- Middle section of a thin model-aircraft servo's case. It holds the motor, gear pins, output bush and position sensor on their centres.
- Datum: X and Y from the centre of the 23.5 × 8 mm outline, Z from the servo's bottom.
- Covers join at Z 6.8 and 15.5. Screws of 1.2 mm pass at X ±10.5, Y ±2.75.
- The top cover is 21.1 × 5.6 mm inside, with 1.35 mm radius posts round the screws. Up to Z 16.05 a rebate widens it to 21.9 × 6.4 mm, with 1.3 mm radius posts. It must be guided before its last 2 mm of closing, in which the pins and the output's bearing enter it.
- The bottom cover has a rebate 0.75 mm deep for a rim: 22.4 × 2.9 mm from end to end, and 6.9 mm wide from X −3.9 to 9.0.
- Motor: 7 × 10 mm, 2.2 mm nose, X −6.6, front face Z 13. Its pinion, 1.8 mm across, reaches up through the deck to the lower wheel.
- Pins: 0.77 mm at X −2.85, 0.965 mm at X 1.35. Their gears rest at Z 14.9 and 16.0; the lower wheel is 6.64 mm across.
- Bush at X 5.7: 3.2 mm body from Z 12.2 to 14, 6.2 mm head above, with a flat at X 4.0. The output shaft, 1.53 mm there, passes through it into the sensor.
- Sensor: 6.5 × 5.2 mm, top Z 11.7, X 5.7. Circuit board top: Z 2.9.
- Stall: 38 N on the thicker pin, 0.255 N m on the bush.
- 50,000 a year.

The gear centres matter most, so one moulding carries them all. It is unfilled PA6, injection moulded and cored from both ends. The motor's pilot hole and both pin holes come from the same mould half.

The 7 mm motor leaves walls of about 0.43 mm, which is why the nylon is unfilled. A deck closes the room above the motor. A well in it takes the lower wheel, and a plinth and a boss deepen the thicker pin's hole to 2.95 mm against its 38 N.

The bush's head sits 1.5 mm deep in a D-shaped pocket, whose flat takes the 0.255 N m. The sensor's pocket is 0.04 mm tight and needs no glue.

Two tongues rise 3.2 mm above the deck between the cover's posts. They engage before the last 2 mm of closing. Two legs reach down to Z 2.9 and hold the board.

The model, in CadQuery:

```python
"""Middle case."""

import cadquery as cq
from math import copysign, radians, tan

LENGTH, THICK, HEIGHT = 23.5, 8, 24
CORNER_R = 0.7
LOWER_SEAM, UPPER_SEAM = 6.8, 15.5
SEAM_BREAK = 0.1
DRAFT, SPIGOT_DRAFT = 0.5, 5
FULL_WALL, WALL = 1.2, 0.8  # where there is room, and beside deck and board
PLAY = 0.06
LEAD_IN, SMALL_CHAMFER = 0.15, 0.1
SCREW_X, SCREW_Y = 10.5, 2.75
SCREW_CLEAR_D = 1.35
POST_R = 1.3
MOTOR_PINION, FAST_WHEEL = (0.15, 7), (0.15, 43)  # module and teeth
SMALL_PINION, LAST_PINION = (0.3, 7), (0.3, 8)
OUTPUT_WHEEL = (0.3, 21)
FAST_WHEEL_TIP_D = 6.64
FACE, OUTPUT_FACE = {1: 0.8, 2: 0.5, 3: 0.7, 4: 1.1}, 2
THRUST_D = 1.5
PLASTIC_PRESS = 0.04
WHEEL_GAP, END_PLAY, TIP_ROOM, EDGE = 0.3, 0.05, 0.12, 0.05
SHORT_PIN_BORE, LONG_PIN_BORE = 0.8, 1  # the long pin carries the last mesh, and is the thicker
PINION_BORE = {1: SHORT_PIN_BORE, 2: LONG_PIN_BORE}
PIN_Z = {1: 13.45, 2: 13.05}
PIN_PRESS = 0.02
PIN_PLAY = {1: 0.03, 2: 0.035}  # it comes off the ground pins; the long pin has room to bow in its pinion
PIN_D = {n: PINION_BORE[n] - play for n, play in PIN_PLAY.items()}


def centres(a, b):
    module, teeth = a
    return module * (teeth + b[1]) / 2


OUTPUT_X = 5.7
PIN_B_X = OUTPUT_X - centres(LAST_PINION, OUTPUT_WHEEL)
PIN_A_X = PIN_B_X - centres(SMALL_PINION, OUTPUT_WHEEL)
MOTOR_X = PIN_A_X - centres(MOTOR_PINION, FAST_WHEEL)
GEAR_X = {1: PIN_A_X, 2: PIN_B_X}
DECK_UNDER = 13.8
DECK_Z = 15.9
BEARING_LIP = 0.6
CEILING = HEIGHT - BEARING_LIP
BEARING_W = 2
BEARING_Z = CEILING - BEARING_W
HUB_H = 0.2
OUTPUT_WHEEL_Z = BEARING_Z - HUB_H - OUTPUT_FACE
LEVEL = {n: OUTPUT_WHEEL_Z - sum(FACE[k] + WHEEL_GAP for k in FACE if k >= n) for n in FACE}
WELL_Z, PLINTH_Z = LEVEL[1] - WHEEL_GAP, LEVEL[2] - WHEEL_GAP
SHANK_D = 1.8
BUSH_D = 3.2
BUSH_L = 1.8
BUSH_HEAD_D = 6.2
BUSH_FLAT = 1.7
BUSH_KEY_DEPTH = 1.5
BUSH_HEAD_Z = UPPER_SEAM - BUSH_KEY_DEPTH
MOTOR_Z = 13
MOTOR_D = 7
MOTOR_NOSE_D = 2.2
POT_Z, POT_L, POT_W, POT_H, POT_R = 8.2, 6.5, 5.2, 3.5, 0.6
BOSS_Z = POT_Z + POT_H
RIM_W, RIM_H, RIM_FROM_MOTOR = 0.55, 0.6, 2.7
COLLAR_H, GLUE_GAP, PILOT_PLAY, POT_GRIP = 6.5, 0.02, 0.01, 2
WELL_D, NOTCH_FROM, NOTCH_TO, PLINTH_L = 3, PIN_A_X - 2.6, OUTPUT_X + 2.2, 4
TONGUE_X, TONGUE_H, TONGUE_LEAD = 9.6, 3.2, 0.3
LEG_X, LEG_Y, LEG_L, LEG_W = 0.2, 2.75, 1.2, 0.65
BOARD_Z = 2.3
BOARD_T = 0.6
BOARD_NOTCH_R = POST_R + 0.1
SIDES = (-1, 1)
SCREWS = [(sx * SCREW_X, sy * SCREW_Y) for sx in SIDES for sy in SIDES]


def level(z, x=0, y=0):
    return cq.Workplane("XY", origin=(x, y, z))


def rounded_rect(length, width, r):
    return cq.Sketch().rect(length, width).vertices().fillet(r).reset()


def d_shape(d, flat):
    """A circle with a flat at that X."""
    return (
        cq.Sketch()
        .circle(d / 2)
        .push([(flat + copysign(d / 2, flat), 0)])
        .rect(d, d, mode="s")
        .reset()
    )


def room_outline(wall, post_r):
    """The inside of a case piece, between its four corner posts."""
    post = rounded_rect(LENGTH - 2 * (SCREW_X - post_r), THICK - 2 * (SCREW_Y - post_r), post_r)
    return (
        cq.Sketch()
        .rect(LENGTH - 2 * wall, THICK - 2 * wall)
        .push([(x * LENGTH / 2, y * THICK / 2) for x in SIDES for y in SIDES])
        .face(post, mode="s")
        .reset()
    )


def drafted_room(wall, post_r, mouth, end, draft=DRAFT):
    """The same as a solid, narrowing from the height of its mouth to that of its end."""
    gain = abs(end - mouth) * tan(radians(draft))
    return (
        level(mouth)
        .placeSketch(
            room_outline(wall, post_r),
            room_outline(wall + gain, post_r + gain).moved(cq.Location(cq.Vector(0, 0, end - mouth))),
        )
        .loft(ruled=True)
    )


def drafted_block(length, width, plane, height, draft=DRAFT):
    """A block that widens from the given plane to its other end."""
    gain = 2 * abs(height) * tan(radians(draft))
    return (
        plane.rect(length, width)
        .workplane(offset=height)
        .rect(length + gain, width + gain)
        .loft(ruled=True)
    )


def cylinder(d, x, z, height):
    return level(z, x).circle(d / 2).extrude(height)


def lead_in(d, z, x, size):
    """Chamfers the mouth of a hole that runs down from height z."""
    return cq.Solid.makeCone(d / 2, d / 2 + size, size, cq.Vector(x, 0, z - size))


rim_z = LOWER_SEAM - RIM_H
case = (
    level(LOWER_SEAM)
    .placeSketch(rounded_rect(LENGTH, THICK, CORNER_R))
    .extrude(UPPER_SEAM - LOWER_SEAM, taper=DRAFT)
    .faces("<Z")
    .edges()
    .chamfer(SEAM_BREAK)
)

# The deck is a spigot for the top cover; the lower rim enters the bottom cover
case = case.union(drafted_room(WALL + PLAY, POST_R + PLAY, UPPER_SEAM, DECK_Z, draft=SPIGOT_DRAFT))
# The lower joint's step: along both sides from the motor to the posts, and across both ends
start, end = MOTOR_X + RIM_FROM_MOTOR, SCREW_X - BOARD_NOTCH_R - 2 * EDGE
rim = (
    level(LOWER_SEAM)
    .rect(LENGTH - 2 * (RIM_W + PLAY), 2 * (SCREW_Y - POST_R - PLAY))
    .extrude(-RIM_H)
    .union(
        level(LOWER_SEAM, (start + end) / 2)
        .rect(end - start - 2 * PLAY, THICK - 2 * (RIM_W + PLAY))
        .extrude(-RIM_H)
    )
)
case = case.union(rim)

# Two tongues enter the top cover between its posts, and line it up before pins and bearing meet it
tongues = (
    drafted_room(FULL_WALL + PILOT_PLAY, POST_R + EDGE + PILOT_PLAY, DECK_Z, DECK_Z + TONGUE_H)
    .cut(drafted_block(2 * TONGUE_X, THICK, level(DECK_Z), TONGUE_H))
    .intersect(
        drafted_block(
            LENGTH - 2 * (FULL_WALL + TONGUE_LEAD),
            2 * (SCREW_Y - POST_R - TONGUE_LEAD),
            level(DECK_Z + TONGUE_H),
            -TONGUE_H,
            draft=30,
        )
    )
)
case = case.union(tongues)

# Room under the deck, and the motor's seat
case = case.cut(drafted_room(FULL_WALL, POST_R, rim_z, DECK_UNDER))
collar_r = MOTOR_D / 2 + WALL
collar_z = DECK_UNDER - COLLAR_H
collar = drafted_block(LENGTH - FULL_WALL, THICK - FULL_WALL, level(collar_z), COLLAR_H).intersect(
    cq.Workplane(
        obj=cq.Solid.makeCone(
            collar_r, collar_r + COLLAR_H * tan(radians(DRAFT)), COLLAR_H, cq.Vector(MOTOR_X, 0, collar_z)
        )
    )
)
case = case.union(collar)
seat_r, seat_h = MOTOR_D / 2 + GLUE_GAP, MOTOR_Z - rim_z
case = case.cut(
    cq.Solid.makeCone(seat_r + seat_h * tan(radians(DRAFT)), seat_r, seat_h, cq.Vector(MOTOR_X, 0, rim_z))
)

# Block for the bush and the long pin, with a pocket that grips the potentiometer
pot_mouth = BOSS_Z - POT_GRIP
pocket_l, pocket_w = POT_L - PLASTIC_PRESS, POT_W - PLASTIC_PRESS
case = (
    case.union(
        drafted_block(POT_L + 2 * WALL, THICK - 2 * WALL, level(pot_mouth, OUTPUT_X), DECK_UNDER - pot_mouth)
    )
    .union(
        level(DECK_UNDER, (PIN_B_X + OUTPUT_X) / 2)
        .slot2D(OUTPUT_X - PIN_B_X + PIN_D[2] + 2 * WALL, PIN_D[2] + 2 * WALL)
        .extrude(PIN_Z[2] - WALL - DECK_UNDER)
    )
    .cut(
        level(pot_mouth, OUTPUT_X)
        .placeSketch(rounded_rect(pocket_l, pocket_w, POT_R))
        .extrude(POT_GRIP)
    )
    .cut(
        level(pot_mouth, OUTPUT_X)
        .placeSketch(rounded_rect(pocket_l + 2 * LEAD_IN, pocket_w + 2 * LEAD_IN, POT_R + LEAD_IN))
        .extrude(LEAD_IN, taper=45)
    )
)

# Two legs hold the board down
for s in SIDES:
    case = case.union(
        drafted_block(
            LEG_L, LEG_W, level(BOARD_Z + BOARD_T, LEG_X, s * LEG_Y), DECK_UNDER - BOARD_Z - BOARD_T
        )
    )

# The spigot stops beside the wheels; plinth for the long pin, well for the motor's stage, thrust pads
case = (
    case.cut(
        level(UPPER_SEAM, (NOTCH_FROM + NOTCH_TO) / 2)
        .rect(NOTCH_TO - NOTCH_FROM, THICK)
        .extrude(DECK_Z - UPPER_SEAM)
    )
    .union(
        level(UPPER_SEAM, PIN_B_X)
        .slot2D(PLINTH_L, PIN_D[2] + 2 * WALL, 90)
        .extrude(PLINTH_Z - UPPER_SEAM)
    )
    .cut(
        cylinder(FAST_WHEEL_TIP_D + 2 * TIP_ROOM, PIN_A_X, WELL_Z, DECK_Z - WELL_Z)
        .union(cylinder(WELL_D, MOTOR_X, WELL_Z, DECK_Z - WELL_Z))
    )
    .union(cylinder(THRUST_D, PIN_A_X, WELL_Z, WHEEL_GAP))
    .union(cylinder(THRUST_D, PIN_B_X, PLINTH_Z, WHEEL_GAP))
)

# The pilot for the motor's nose and the holes for the pins are cores of one mould half, which sets the centres
case = case.cut(cylinder(MOTOR_NOSE_D + PILOT_PLAY, MOTOR_X, MOTOR_Z, WELL_Z - MOTOR_Z))
for n, floor in PIN_Z.items():
    case = case.cut(cylinder(PIN_D[n] - PIN_PRESS, GEAR_X[n], floor, LEVEL[n] - floor))
    case = case.cut(lead_in(PIN_D[n] - PIN_PRESS, LEVEL[n], GEAR_X[n], EDGE))

# D-pocket and seat for the bush, and holes for the screws
case = (
    case.cut(
        level(BUSH_HEAD_Z, OUTPUT_X)
        .placeSketch(d_shape(BUSH_HEAD_D + 2 * PILOT_PLAY, -BUSH_FLAT))
        .extrude(DECK_Z - BUSH_HEAD_Z)
    )
    .cut(cylinder(BUSH_D - PLASTIC_PRESS, OUTPUT_X, BUSH_HEAD_Z, -(BUSH_L + END_PLAY)))
    .cut(cylinder(SHANK_D, OUTPUT_X, BOSS_Z, BUSH_HEAD_Z - BOSS_Z))
    .cut(lead_in(BUSH_D - PLASTIC_PRESS, BUSH_HEAD_Z, OUTPUT_X, SMALL_CHAMFER))
    .cut(
        level(LOWER_SEAM)
        .pushPoints(SCREWS)
        .circle(SCREW_CLEAR_D / 2)
        .extrude(UPPER_SEAM - LOWER_SEAM)
    )
)

result = case
```
